A roller lock keeps a prosthetic hand's grip when the motor is off. This is its inner member, fixed on the shaft.

- Shaft seat: 4.518 mm, ground, 5 mm long.
- Around it: a hardened ring of 17 mm bore, which slips in its housing at 1 N m.
- Between them: six rollers, 3 mm in diameter and 5 mm long, in three pairs. One roller of each pair must jam in each direction, with greased steel faces (friction about 0.1).
- Three springs, 2 mm outside diameter, push the two rollers of each pair apart with 0.6 N.
- Release: three 3.02 mm pins of the drive wheel, on a 6.8 mm radius and 120 degrees apart, move 7.7 degrees either way, push the leading rollers out of their wedges and then drive this part through them.
- 400 a year.

A roller jams only if the wedge is slim enough for its friction. A 7 degree wedge needs tan 3.5 = 0.06 at each face, which greased steel exceeds. Six flat ramps, one for each roller, give that angle.

Between the ramps of each pair stands a tooth, 3.4 mm wide. It has a 2.2 mm cross hole through which the spring presses both rollers outward. When a pin has pushed its roller 0.3 mm free, the roller meets the tooth and drives the cam. The teeth end 0.2 mm short of the ring. Midway between them, notches pass the pins, with about 0.08 mm to spare at the ends of their travel, and leave 2.5 mm of metal round the bore.

The rollers bear on narrow lines, so the cam is 100Cr6 at 60 HRC. It is milled and drilled soft. Bore and ramps are ground after hardening, because the wedge depends on them. The 4.5 mm bore is pressed on with 0.018 mm.

The part in build123d (millimetres):

```python
"""Lock cam."""

import math
from build123d import *

CAM_SEAT_D = 4.5
LOCK_BORE = 17
LOCK_Y = (-3.1, 1.9)
ROLLER = (3, 5)
WEDGE_ANGLE = 7
CAM_TOOTH, CAM_NOTCH_R, RAMP_END, CAM_FILLET, ROLLER_TRAVEL = 8.1, 4.7, 0.9, 1.05, 0.3
LOCK_SPRING_R = 6.3
LOCK_SPRING_HOLE = 2.2
LEAD_IN = 0.3


def polar(r, angle, about=(0, 0)):
    return about[0] + r * math.cos(math.radians(angle)), about[1] + r * math.sin(math.radians(angle))


def turned(profile):
    """The body that a half section (radius, z) gives about Z."""
    return Solid.revolve(Face(Wire.make_polygon([(r, 0, z) for r, z in profile])), 360, Axis.Z)


def bores(holes, thickness, lead=LEAD_IN):
    """Through holes (place, diameter) in a flat piece, with a lead-in on both faces."""
    return [Pos(*at) * turned([(0, 0), (d / 2 + lead, 0), (d / 2, lead), (d / 2, thickness - lead), (d / 2 + lead, thickness), (0, thickness)]) for at, d in holes]


ROLLER_R = (LOCK_BORE - ROLLER[0]) / 2
ROLLERS = [polar(ROLLER_R, 30 + 60 * k) for k in range(6)]
RAMP_ANGLE = 30 - WEDGE_ANGLE
RAMP_TOUCH = polar(-ROLLER[0] / 2, RAMP_ANGLE, ROLLERS[0])
LOCK_SPRING_L = 2 * ROLLERS[0][1] - ROLLER[0]
CAM_T = LOCK_Y[1] - LOCK_Y[0]


def cam_outline():
    """Three teeth, a ramp on each side of them, and a notch for each of the wheel's pins."""
    flank = LOCK_SPRING_L / 2 - ROLLER_TRAVEL
    root = (RAMP_TOUCH[0] + (RAMP_TOUCH[1] - flank) * math.tan(math.radians(RAMP_ANGLE)), flank)
    half = [(CAM_TOOTH, flank), root, polar(RAMP_END, RAMP_ANGLE + 90, RAMP_TOUCH)]
    third = [*((x, -y) for x, y in half[::-1]), *half, polar(CAM_NOTCH_R, 60)]
    with BuildSketch(mode=Mode.PRIVATE) as cam:
        Polygon(*(Vector(p).rotate(Axis.Z, 120 * k) for k in range(3) for p in third), align=None)
        fillet([v for v in cam.vertices() if math.hypot(v.X, v.Y) < math.hypot(*root) + 0.01], CAM_FILLET)
    return cam.face()


with BuildPart() as cam:
    extrude(cam_outline(), CAM_T, dir=(0, 0, 1))
    add(bores([((0, 0), CAM_SEAT_D)], CAM_T), mode=Mode.SUBTRACT)
    with Locations((0, 0, CAM_T / 2)), PolarLocations(LOCK_SPRING_R, 3):  # the springs' ways through the teeth
        Cylinder(LOCK_SPRING_HOLE / 2, 2 * LOCK_SPRING_L, rotation=(90, 0, 0), mode=Mode.SUBTRACT)

result = cam.part
```
